Every earth wire in our 42-space lighting panelboard ends on one terminal bar, fixed to the bare steel back of the box.

- Mounting: two M5 studs, 20 mm apart on an upright line. They stand 23.5 mm proud of the back and must also take a 1.6 mm washer and a 4.7 mm nut.
- Branch wires: at least 20, copper, 14 to 4 AWG (up to 5.9 mm bare), each under its own screw. They arrive from the side, parallel to the back.
- Feeder earth: one wire up to 2 AWG (7.4 mm bare), which may arrive at either end of the bar.
- Room: a wall fixing below limits the bar to 150 mm either way from the middle between the studs.
- A fault can send 10 kA through the bar until the upstream protection opens.
- Dry indoor air up to 40 °C; UL 67 applies.
- We build 3,000 panels a year with one bar each.

Twenty-two branch ways serve the 20 wires and leave two spare. They sit at 8 mm pitch, eleven on each side of the two fixing holes. A larger way at each end takes the feeder's earth from either direction. This makes the bar 232 mm long, 116 mm each way from the middle.

The branch bores are 6.8 mm for a 5.9 mm wire, with 1.2 mm of metal between them; the end bores are 8.5 mm for 7.4 mm. They run across the bar, since the wires come from the side. With 15 mm of height, each M5 screw has 15 - 8.9 = 6.1 mm of thread above its bore. Washer and nut bring the stack to 21.3 mm on a 23.5 mm stud.

The bar is sawn from aluminium, drilled, tapped and tinned, because copper wires bear on it. At a branch way 150 - 68 - 30.5 = 51.5 mm² remains. How this short neck heats at 10 kA must be tested.

The model, in CadQuery:

```python
"""Ground bar, drawn lying down: X runs upright in the box, Z points out from its back, and the origin is on the back, midway between the studs."""

import cadquery as cq

SIDES = (-1, 1)
M5 = 5
M6 = 6
M5_HOLE = 5.5
NEUTRAL_WAYS, GROUND_WAYS = 14, 22
STRIP_W, STRIP_H = 10, 15
STRIP_PITCH, STRIP_FIXING = 8, 10
STRIP_FIRST = {NEUTRAL_WAYS: 18, GROUND_WAYS: 19}  # from a bar's middle to its first way
STRIP_BORE = 6.8
STRIP_BORE_Z = 5.5
EARTH_BORE = 8.5
EARTH_BORE_Z = 6.3
EARTH_WAY_X, GROUND_BAR_L = 109, 232


def strip_ways(ways):
    return [side * (STRIP_FIRST[ways] + STRIP_PITCH * k) for side in SIDES for k in range(ways // 2)]


def terminal_strip(ways, length):
    """A bar with a cross bore and an M5 screw for each wire, and two fixing holes in its middle."""
    places = strip_ways(ways)
    return (
        cq.Workplane("XY")
        .box(length, STRIP_W, STRIP_H, centered=(True, True, False))
        .faces("<Y")
        .workplane(origin=(0, 0, 0))
        .pushPoints([(x, STRIP_BORE_Z) for x in places])
        .hole(STRIP_BORE)
        .faces(">Z")
        .workplane(origin=(0, 0, 0))
        .pushPoints([(x, 0) for x in places])
        .hole(M5, STRIP_H - STRIP_BORE_Z)
        .faces(">Z")
        .workplane(origin=(0, 0, 0))
        .pushPoints([(side * STRIP_FIXING, 0) for side in SIDES])
        .hole(M5_HOLE)
    )


bar = (
    terminal_strip(GROUND_WAYS, GROUND_BAR_L)
    .faces("<Y")
    .workplane(origin=(0, 0, 0))
    .pushPoints([(side * EARTH_WAY_X, EARTH_BORE_Z) for side in SIDES])
    .hole(EARTH_BORE)
    .faces(">Z")
    .workplane(origin=(0, 0, 0))
    .pushPoints([(side * EARTH_WAY_X, 0) for side in SIDES])
    .hole(M6, STRIP_H - EARTH_BORE_Z)
)

result = bar
```
